- Keeps a small motor's windings off the steel core. One sits at each end.
- Datum: the core's end face. The core is 17 mm across and 15 mm long, with a 5.4 mm hub and three teeth 3 mm wide. The pole shoes are 14.6 mm inside, with 2.6 mm slot openings between them.
- Dimples stand 0.2 mm out of one end face, 0.9 mm across, on each tooth at 5 mm radius.
- The shaft is 1.99 mm across.
- Each tooth gets 135 turns of 0.2 mm wire, wound by a needle through the slot openings. The end turns must stay in place.
- A thrust washer lies 2.8 mm from the datum at one end. At the other, a commutator collar lies at 2.9 mm; its dog, 0.9 mm wide and 0.8 mm long, must be held in line with a tooth.
- 12 V, 11,900 rpm. 400,000 a year.

Every fraction of a millimetre here is taken from the copper, so the walls are as thin as our mould fills: 0.65 mm at the root, which draft brings down to 0.52 mm at the tip, in unfilled nylon. The steel backs them. They reach 7.4 mm into the slots, so two insulators all but meet in the 15 mm core, and they key the part to the teeth. They stop short of the slot openings to let the needle through.

A 0.8 mm plate covers the end face out to 16.4 mm across. Over each tooth a fence 1.5 mm high and 0.8 mm thick keeps the end turns from sliding outward.

The central hub, 3.8 mm across, rises to 2.7 mm, which leaves 0.1 mm to the washer or 0.2 mm to the collar. A notch 1.1 mm wide and 0.8 mm deep takes the dog. Shallow pits clear the dimples, so one moulding serves both ends. The slot walls have 0.5 degrees of draft.

The part in build123d (millimetres):

```python
"""Core insulator. z = 0 lies on the core. Three walls plug into the slots, line them and key it to the teeth; the fences keep the end turns in."""

from math import cos, radians, sin
from build123d import *

PLAY = 0.03  # clearance of a running or locating fit between cut faces, on the diameter
MOULD_PLAY = 0.2  # the same round a moulding
ROTOR_CLOSE_IN = 0.01
LEAD_IN = 0.2
DRAFT = 0.5
ROTOR_BORE = 2.03
ROTOR_SHAFT_D = round(ROTOR_BORE - ROTOR_CLOSE_IN - PLAY, 2)  # where the insulators sit; the shaft is knurled only inside the core
CORE_D = 17
CORE_HUB_D, TOOTH_W, SHOE_BORE, SLOT_OPENING, SHEET_CORNER = 5.4, 3, 14.6, 2.6, 0.3
TEETH = (0, 120, 240)
DIMPLE_D, DIMPLE_H, DIMPLE_R = 0.9, 0.2, 5  # half-sheared in each tooth: they lock the sheets into one stack
INSULATOR_T, INSULATOR_H, INSULATOR_HUB_D = 0.8, 2.7, 3.8
INSULATOR_D, FENCE_H, FENCE_T, FENCE_ARC = 16.4, 1.5, 0.8, 70
LINER_PLAY, LINER_L = 0.05, 7.4  # the walls of both insulators line each slot, and all but meet in its middle
LINER_T = 0.65  # at the root: the thinnest wall that the mould fills
LINED = LINER_T + LINER_PLAY  # from the steel to the wire
DOG_W = 0.9
DOG_L = 0.8


def polar(r, angle):
    return r * cos(radians(angle)), r * sin(radians(angle))


DIMPLES = [polar(DIMPLE_R, tooth) for tooth in TEETH]
UP = (Align.CENTER, Align.CENTER, Align.MIN)


def half_section(*corners):
    """The sketch of a round piece, from corners (radius, z) or (radius, z, fillet)."""
    with BuildSketch() as outline:
        Polygon(*[c[:2] for c in corners], align=None)
        for r, z, size in (c for c in corners if len(c) == 3):
            fillet(outline.vertices().sort_by_distance((r, z, 0))[0], size)
    return Plane.XZ * outline.sketch


def core_outline(diameter, cover=0):
    """Three teeth with their pole shoes, grown into the slots by cover; the first points along +x."""
    with BuildSketch() as outline:
        Circle(diameter / 2)
        Circle(SHOE_BORE / 2 - cover, mode=Mode.SUBTRACT)
        with PolarLocations(0, len(TEETH), 60):
            Rectangle(diameter, SLOT_OPENING, align=(Align.MIN, Align.CENTER), mode=Mode.SUBTRACT)
        with PolarLocations(0, len(TEETH)):
            Rectangle(SHOE_BORE / 2 + 0.3, TOOTH_W + 2 * cover, align=(Align.MIN, Align.CENTER))
        Circle(CORE_HUB_D / 2 + cover)
        fillet(outline.vertices(), SHEET_CORNER)
    return outline.sketch


def slot_outline(cover):
    """The three slots between the teeth, less cover all round."""
    with BuildSketch() as slots:
        Circle(SHOE_BORE / 2 - cover)
        Circle(CORE_HUB_D / 2 + cover, mode=Mode.SUBTRACT)
        with PolarLocations(0, len(TEETH)):
            Rectangle(CORE_D / 2, TOOTH_W + 2 * cover, align=(Align.MIN, Align.CENTER), mode=Mode.SUBTRACT)
        fillet(slots.vertices(), SHEET_CORNER)
    return slots.sketch


hub, shoe, bore = INSULATOR_HUB_D / 2, SHOE_BORE / 2 - LINED, (ROTOR_SHAFT_D + MOULD_PLAY) / 2
liner, room = slot_outline(LINER_PLAY), slot_outline(LINED)
with BuildPart() as insulator:
    extrude(core_outline(INSULATOR_D, LINED), INSULATOR_T)
    with BuildSketch():
        add(liner)
        add(room, mode=Mode.SUBTRACT)
        with PolarLocations(shoe - 1, len(TEETH), 60):
            Rectangle(CORE_D, SLOT_OPENING + 2 * SHEET_CORNER, align=(Align.MIN, Align.CENTER), mode=Mode.SUBTRACT)
    extrude(amount=-LINER_L, taper=DRAFT)
    revolve(half_section((0, INSULATOR_T), (hub, INSULATOR_T), (hub - 0.05, INSULATOR_H), (0, INSULATOR_H)), Axis.Z)
    fence = half_section((shoe + 0.05, INSULATOR_T), (shoe + 0.05 + FENCE_T, INSULATOR_T),
                         (shoe + FENCE_T, INSULATOR_T + FENCE_H), (shoe + 0.1, INSULATOR_T + FENCE_H))
    for tooth in TEETH:
        revolve(fence.rotate(Axis.Z, tooth - FENCE_ARC / 2), Axis.Z, FENCE_ARC)
    Hole(bore)
    Cone(bore + LEAD_IN, bore, LEAD_IN, align=UP, mode=Mode.SUBTRACT)
    with Locations(*DIMPLES):
        Cylinder((DIMPLE_D + MOULD_PLAY) / 2, DIMPLE_H + 0.05, align=UP, mode=Mode.SUBTRACT)
    with Locations((0, 0, INSULATOR_H)):
        Box(hub, DOG_W + MOULD_PLAY, DOG_L, align=(Align.MIN, Align.CENTER, Align.MAX), mode=Mode.SUBTRACT)

result = insulator.part
```
